- Job: hold the threaded rod of a chain tensioner in the corner between a robot's side wall and its deck. Both are welded steel sheet.
- Datum: the wall's inner face and the deck's underside.
- The M10 rod is vertical, 40.7 from the wall. With a new chain its free thread runs from 103 to 20 below the deck, and a lock nut lies just under that.
- It must be able to move 12 up and 48 down, held by two flange nuts, 21.8 across and 10 high, one on each side of its seat.
- The deck is a strip only 25 wide here. Beyond it is the opening for large units; stand into that by 3 at most at deck level, and reach no more than 60 from the wall lower down.
- Upward push on the rod, with a worn chain: 1.9 kN at the drive's rated torque, 3.3 if a wheel jams at its peak.
- Dry, oily space. 4,800 a year.

The seat must reach well past the rod, while the top must stay under a 25 mm strip. A slice of 80 x 50 mm rectangular tube, sawn at 20 degrees, does both. It is 25.4 mm deep at the deck and 54.6 at the bottom, and it needs no bending.

The 80 mm height puts the seat where the nuts leave the full travel, 12 up and 48 down. The 11 mm hole goes through the bottom wall only, and the nut's flange seats fully inside the sloped edge.

The wall is 2.5 mm S235. Treated as a built-in strip, 1,900 N x 45/8 = 10.7 N m over 56 mm³ gives about 190 MPa at the tube's sides. A jammed wheel's 3.3 kN would give 330 MPa, past the yield of 235, so the seat may take a set. A pull test must settle the wall.

CAD program (OpenSCAD, mm):

```openscad
// Front hanger.

$fn = 96;

WALL = 2.66;
M10_CLEAR = 11;
TUB_OUT = 200;
TUB_IN = TUB_OUT - WALL;
DOUBLER_SEAT = 7.5;
PAPER = 0.5;
HOUSING_OUT = TUB_OUT + DOUBLER_SEAT + PAPER;
BEARINGS_AT = [-5, 85];
COLLAR_L = 19;
SPROCKET_AT = BEARINGS_AT[0] - COLLAR_L;  // the first sprocket's outer face
SPROCKET_L = 31;
TOOTH_W = 7.2;  // 08B-1
REAR_CHAIN_OUT = HOUSING_OUT + SPROCKET_AT - TOOTH_W / 2;
FRONT_CHAIN_OUT = REAR_CHAIN_OUT - SPROCKET_L + TOOTH_W;

// a slice of tube in the corner of wall and deck
HANGER_H = 80;
HANGER_W = 50;
HANGER_WALL = 2.5;
HANGER_R = 5;

module rounded_rectangle(width, height, radius) {
    offset(r = radius)
        square([width - 2 * radius, height - 2 * radius], center = true);
}

// Along y, about the origin.
module box_tube(width, height, wall, radius, half) {
    rotate([90, 0, 0])
        linear_extrude(height = 2 * half, center = true)
            difference() {
                rounded_rectangle(width, height, radius);
                rounded_rectangle(width - 2 * wall, height - 2 * wall, radius - wall);
            }
}

// From the tub wall at y = 0 inward, deepest at its bottom, where the tensioner's rod passes.
// z = 0 is at half its height, 40 below the deck's underside.
module hanger(depth, mitre, out) {
    lean = HANGER_H * tan(mitre);
    difference() {
        intersection() {
            box_tube(HANGER_W, HANGER_H, HANGER_WALL, HANGER_R, 2 * depth);
            rotate([90, 0, 90])
                linear_extrude(height = 2 * HANGER_W, center = true)
                    polygon([
                        [0, -HANGER_H],
                        [0, HANGER_H],
                        [lean - depth, HANGER_H],
                        [-lean - depth, -HANGER_H]
                    ]);
        }
        translate([0, out - TUB_IN, -HANGER_H])
            cylinder(h = HANGER_H, d = M10_CLEAR);
    }
}

hanger(depth = 40, mitre = 20, out = FRONT_CHAIN_OUT);
```
